Design the side plate of a hood support. Two of them, joined by a back plate, hold one end of a splash hood above a turning brush. Datum: upper rear corner of the beam; positions are given as forward, up, in mm.

- Beam: its top runs forward and 20° down from the datum, 30 mm deep; its back face runs down at right angles to that.
- Back plate: 3 mm thick, on the beam's back face down to 43 mm below the corner. Its middle line bends at (10, 32) and ends at (102, 52). It stays joined to this part for good.
- Hood: three M4 screws from the side, at (124, 48), (156, 46) and (188, 38).
- Hood's underside: (103, 58) to (177, 53), then falling 22°.
- Brush: 100 mm radius about (123, -80).
- Load: 30 N a plate in knocks, at the middle screw.
- Wet. 2,400 a year, for both sides of each support.

The plate must thread a narrow band between brush and hood. Its lower edge passes nearly 12 mm outside the bristles and its upper edge about 2 mm under the hood.

At the rear it has a step that sits in the corner of the beam: one edge lies along the back face, another rests on the first 22 mm of the top. The hood's weight thus presses on the beam and doesn't hang on the screws alone.

I cut it flat from 3 mm 5052 by laser. Some 20 mm above the beam it narrows to 25 mm; 30 N on a 142 mm lever gives 4,260 / 312 = 14 MPa there.

With no bend and no countersink, one plate serves left and right. All of them get three 5.4 mm holes for press-in nuts, though only the outer plate of a support needs nuts. It is tumbled, welded to the back plate and powder coated.

The part in build123d (millimetres):

```python
"""Support cheek. x is forward, y up; the upper rear corner of the beam lies at (390.3, 164.0)."""

import math
from build123d import *

CLINCH = {3: (4.2, 6.3, 1.5), 4: (5.4, 7.9, 2), 5: (6.4, 8.7, 2)}  # hole, body, height
STOUT = 3
BEAM_X, BEAM_Z, LEAN = 379, 133, 20
BEAM_H = 66
HOOD_SCREWS = [(514, 212), (546, 210), (578, 202)]


def along(point, length, degrees):
    return point[0] + length * math.cos(math.radians(degrees)), point[1] + length * math.sin(math.radians(degrees))


def leaning(s, t):
    """x, y of a point s forward of the beam's back face, along its slope, and t above its mid-height, square to that."""
    return along(along((BEAM_X, BEAM_Z), s, -LEAN), t, 90 - LEAN)


def outline(*corners):
    """A closed sketch through corners (x, y) or (x, y, radius)."""
    with BuildSketch() as sketch:
        with BuildLine():
            Polyline(*[c[:2] for c in corners], close=True)
        make_face()
        for x, y, radius in (c for c in corners if len(c) == 3):
            fillet(sketch.vertices().sort_by_distance((x, y, 0))[0], radius)
    face = sketch.face()
    return Sketch([face if face.normal_at().Z > 0 else -face])


top = BEAM_H / 2
with BuildPart() as cheek:
    with BuildSketch():
        add(outline(leaning(-5, -10), leaning(0, -10), leaning(0, top), leaning(22, top), (*leaning(20, 54), 5), (496, 197, 20), (565, 193, 20), (586, 185, 3),
                    (593, 204, 3), (567, 215, 10), (495, 220, 10), (*leaning(-5, 70), 2)))
        with Locations(*HOOD_SCREWS):
            Circle(CLINCH[4][0] / 2, mode=Mode.SUBTRACT)
    extrude(amount=STOUT)

result = cheek.part
```
